- Purpose: keep solder joints and component corners from piercing a lithium pouch cell in a small flying toy.
- The pouch, without its sealed tab end, measures 16 x 15.8 mm in outline. Its corners and edges are rounded to 1.2 mm, so the flat of its broad face is 13.6 x 13.4 mm.
- A circuit board lies parallel to that face, 2.4 mm away. Its parts reach about 1.2 mm toward the cell.
- The cell swells with age, so as much of the remaining gap as possible must stay free.
- A foam pad of 8 x 9 mm will be stuck on the guard's far side and presses on it lightly.
- Up to 4.2 V; the cell gets warm in flight and falls 1 m with the toy.
- It is fitted by hand to the loose cell, 200,000 times a year.

The guard has to stop a sharp joint yet use up little of the 1.2 mm between parts and pouch. A 0.25 mm PET film does both: it is tough, insulates far beyond 4.2 V, and leaves about 0.9 mm for swelling. A moulded cover would be thicker and take more of that room.

The film is bought self-adhesive and die cut, so the worker peels it and lays it on the cell without glue. The blank is 16 x 15.8 mm, as large as the pouch's outline. It sticks to the flat of the broad face, and its outer 1.2 mm stands free over the rounded edges and shields them too. The tab end stays free for its leads. Its corners have a 1.5 mm radius, a little more than the pouch's own, so no point of film stands out past the pouch to catch and peel when the cell goes into its box.

The model, in OpenSCAD:

```openscad
// Cell guard.

$fn = 96;

CELL_X = 16;
CELL_Y = 18;
TAB_Y = 2.2;
GUARD = 0.25;  // sheet between the pouch and the board's parts, which leave it 0.9 to swell
GUARD_R = 1.5;
size = [CELL_X, CELL_Y - TAB_Y];
corner = GUARD_R;
thick = GUARD;

module rounded_rectangle(size, r) {
    offset(r = r)
        square([size[0] - 2 * r, size[1] - 2 * r], center = true);
}

linear_extrude(height = thick)
    rounded_rectangle(size, corner);
```
